Design the wheel-side half of a gearmotor case, 40,000 a year. Datum: output shaft axis and split plane; x toward the motor, z toward the wheel.

- Shaft: 5.4 mm, greased, 200 rpm, 13 N on this bearing; its shoulder reaches z 8.05.
- Gears: within 9.4 mm of the shaft, and 7.1 mm of a 2 mm steel pin at x 11.2 that ends at z 9.8.
- Motor: 20.1 mm round, 15.1 over flats, axis in the split plane, front at x 25.9, boss 6.15 mm; its pinion, 5.7 mm across, lies from x 17.6 to 22.1.
- Mating half: pegs 1.3 x 1.8 mm at x -8.2, y ±8.2; pilots for 2 mm screws at x 23.1, y ±5.5.
- M3 mounting bolts: x 20.6, y ±8.75.
- Elastic motor strap: lies at z 8.9, with a window 4.9 mm wide from x 30.8 to 34.8.
- Limits: wheel hub, 8.4 mm across, at z 10.5, rim at z 13.1, deck 12 mm below the shaft.

Everything here either lies in the split plane or runs along z, so one ABS moulding that opens along z does it all, with 0.6 degrees of draft and walls of about 1 to 1.2 mm. The pads round the screws and pegs are thicker, up to 4.2 mm at the nose corners: they set the cooling time, and their outer faces may show sink marks.

The shaft runs directly in the wall, in a 5.55 mm bore. 13 N over 5.4 x 1.2 mm is 2 MPa, low enough for greased plastic without a bush. The outer face is at z 9.4, 1.1 mm short of the hub. The pin ends beyond that face, so a closed boss, 4.4 mm across and 2 mm high, covers it and keeps it in. The boss reaches z 11.4, past the end of the hub, but stands 4.8 mm clear of the hub's side and 1.7 mm short of the rim.

The motor socket is 0.4 mm over the can, so that cans of varying size go in. A narrow rib on the flat centres the can, and a 6.25 mm seat locates its boss. The lug for the strap slopes toward the motor and is steep behind: the strap slides on and catches.

The closing screws' heads are sunk below the face. The case is 22.5 mm high and clears the deck by 0.75 mm. A small ear with a 2.4 mm hole stands at the nose.

The part in CadQuery (millimetres):

```python
"""Outer case."""

from math import radians, sqrt, tan
import cadquery as cq

DRAFT = 0.6
SIDES = (1, -1)
M3_CLEAR = 3.2
SMALL_CLEAR = 2.2
SMALL_HEAD = 3.4
SMALL_HEAD_H = 1.3
CASE_NOSE, CASE_BACK, CASE_H, CASE_HALF, CASE_WALL, CASE_CORNER = 11.2, 25.8, 22.5, 9.4, 1.2, 5
CASE_ROOM = CASE_HALF - CASE_WALL
SOCKET_END, SOCKET_HALF, LUG_X, LUG_L, LUG_W, LUG_H = 37, 8.9, 32.3, 3, 4.6, 1.5
SOCKET_PLAY, SOCKET_RIB, SOCKET_LEAD, BOSS_PLAY = 0.4, 0.8, 0.3, 0.1  # the socket takes cans up to 20.4 x 15.4, and a rib on each flat centres them
BOLT_X, BOLT_PITCH = 20.6, 17.5
BOLTS = [(BOLT_X, s * BOLT_PITCH / 2) for s in SIDES]
CASE_SCREWS = [(23.1, s * 5.5) for s in SIDES]
CASE_PEGS, PEG_D, PEG_H = [(-8.2, s * 8.2) for s in SIDES], 1.3, 1.8
GEAR_ROOM = [(CASE_BACK - CASE_WALL, 3.1), (21.1, 3.1), (20, 5.9), (18, 7.2), (18, CASE_H / 2 - CASE_WALL), (-3.6, CASE_H / 2 - CASE_WALL), (CASE_WALL - CASE_NOSE, 3.6)]
EAR, EAR_T, EAR_HOLE, BUMP_D, BUMP_H = 5, 2.6, 2.4, 4.4, 2
SHAFT_D = 5.4
PLAY = 0.15
PIN_PLAY = 0.04
MODULE = 0.5
CROWN_PINION_T = 9
SECOND_T = 36
MESH_SET_IN = 0.05  # under load the play opens the meshes again
PIN_X, PIN_D, PIN_L = MODULE * (CROWN_PINION_T + SECOND_T) / 2 - MESH_SET_IN, 2, 18
MOTOR_D = 20.1
MOTOR_FLATS = 15.1
MOTOR_CAN = 20
MOTOR_BOSS = 6.15


def cored_holes(points, d, depth):
    """Holes from z = 0 upward, d at their far end, with the draft of their core pins."""
    pin = cq.Solid.makeCone(d / 2 + depth * tan(radians(DRAFT)), d / 2, depth)
    return cq.Workplane("XY").pushPoints(points).eachpoint(pin)


def case_sketch():
    return (
        cq.Sketch()
        .push([((CASE_BACK - CASE_NOSE) / 2, 0)])
        .rect(CASE_BACK + CASE_NOSE, CASE_H)
        .reset()
        .vertices("<X")
        .fillet(CASE_CORNER)
    )


def motor_section(x, diameter, flats):
    """The motor's outline, a circle with two flats, across the X axis at x."""
    r, h = diameter / 2, flats / 2
    w = sqrt(r**2 - h**2)
    return (
        cq.Workplane("YZ", origin=(x, 0, 0))
        .moveTo(w, -h)
        .threePointArc((r, 0), (w, h))
        .lineTo(-w, h)
        .threePointArc((-r, 0), (-w, -h))
        .close()
    )


def motor_room():
    """The motor's place in the socket, and the seat of its front boss; both have a lead-in."""
    diameter, flats, seat = MOTOR_D + SOCKET_PLAY, MOTOR_FLATS + SOCKET_PLAY, (MOTOR_BOSS + BOSS_PLAY) / 2
    lead_in = cq.Solid.makeLoft(
        [
            motor_section(x, diameter + flare, flats + flare).val()
            for x, flare in ((SOCKET_END - 3 * SOCKET_LEAD, 0), (SOCKET_END, 2 * SOCKET_LEAD))
        ],
        True,
    )
    lean = CASE_H * tan(radians(DRAFT))
    behind_seat = (
        cq.Workplane("XZ")
        .polyline([(CASE_BACK - lean, -CASE_H), (2 * SOCKET_END, -CASE_H), (2 * SOCKET_END, CASE_H), (CASE_BACK + lean, CASE_H)])
        .close()
        .extrude(CASE_H, both=True)
    )
    rib = (
        cq.Workplane("XZ")
        .polyline([(CASE_BACK, MOTOR_FLATS / 2), (SOCKET_END - 3, MOTOR_FLATS / 2), (SOCKET_END - 1, flats / 2), (CASE_BACK, flats / 2)])
        .close()
        .extrude(SOCKET_RIB / 2, both=True)
    )
    boss = (
        cq.Workplane("XY")
        .polyline([(CASE_BACK - CASE_WALL - 0.5, 0), (CASE_BACK + 1, 0), (CASE_BACK + 1, seat + 1 + SOCKET_LEAD), (CASE_BACK - SOCKET_LEAD, seat), (CASE_BACK - CASE_WALL - 0.5, seat)])
        .close()
        .revolve(360, (0, 0, 0), (1, 0, 0))
    )
    return (
        cq.Workplane(obj=lead_in)
        .union(motor_section(CASE_BACK, diameter, flats).extrude(MOTOR_CAN))
        .intersect(behind_seat)
        .cut(rib)
        .union(boss)
    )


def case_half():
    """What both halves share: open at z = 0, closed at the top."""
    socket = (
        motor_section(CASE_BACK - 1, CASE_H - 0.1, 2 * SOCKET_HALF)
        .extrude(SOCKET_END - CASE_BACK + 1)
        .intersect(cq.Workplane("XY").rect(2 * SOCKET_END, 2 * CASE_H).extrude(CASE_HALF, taper=DRAFT))
    )
    ear = (
        cq.Workplane("XY")
        .moveTo(-CASE_NOSE - EAR / 2 + 1, 0)
        .rect(EAR + 2, EAR)
        .extrude(EAR_T / 2)
        .edges("|Z")
        .fillet(1.5)
        .cut(cq.Workplane("XY").moveTo(-CASE_NOSE - EAR / 2, 0).circle(EAR_HOLE / 2).extrude(EAR_T))
    )
    lug = (
        cq.Workplane("XZ", origin=(LUG_X - LUG_L / 2, 0, SOCKET_HALF))
        .polyline([(0, 0), (LUG_L, 0), (LUG_L, 0.4), (1, LUG_H), (0, LUG_H)])
        .close()
        .extrude(LUG_W / 2, both=True)
    )
    # Room for the gears, less the pads round the screws and pegs
    gear_room = (
        cq.Workplane("XY")
        .polyline([(x, -y) for x, y in GEAR_ROOM[::-1]] + GEAR_ROOM)
        .close()
        .extrude(CASE_ROOM, taper=DRAFT)
    )
    return (
        socket
        .union(cq.Workplane("XY").placeSketch(case_sketch()).extrude(CASE_HALF, taper=DRAFT))
        .faces(">Z")
        .edges()
        .chamfer(0.4)
        .union(ear)
        .union(lug)
        .cut(gear_room)
        .cut(motor_room())
        .cut(cq.Workplane("XY").circle((SHAFT_D + PLAY) / 2).extrude(CASE_H, both=True))
        .cut(cored_holes(BOLTS, M3_CLEAR - 0.1, CASE_HALF))
    )


CASE_SCREW_SEAT = CASE_HALF - SMALL_HEAD_H - 0.2

bump = (
    cq.Workplane("XY", origin=(PIN_X, 0, CASE_HALF))
    .circle(BUMP_D / 2)
    .extrude(BUMP_H)
    .faces(">Z")
    .edges()
    .chamfer(0.4)
)
pin_hole = cq.Workplane("XY", origin=(PIN_X, 0, 0)).circle((PIN_D + PIN_PLAY) / 2).extrude(PIN_L - CASE_ROOM + 0.3)
screw_heads = (
    cq.Workplane("XY", origin=(0, 0, CASE_SCREW_SEAT))
    .pushPoints(CASE_SCREWS)
    .circle(SMALL_HEAD / 2 + 0.1)
    .extrude(CASE_HALF)
)
peg_holes = cq.Workplane("XY").pushPoints(CASE_PEGS).circle(PEG_D / 2 + 0.05).extrude(PEG_H + 0.5)

result = (
    case_half()
    .union(bump)
    .cut(pin_hole)
    .cut(cored_holes(CASE_SCREWS, SMALL_CLEAR - 0.1, CASE_SCREW_SEAT))
    .cut(screw_heads)
    .cut(peg_holes)
)
```
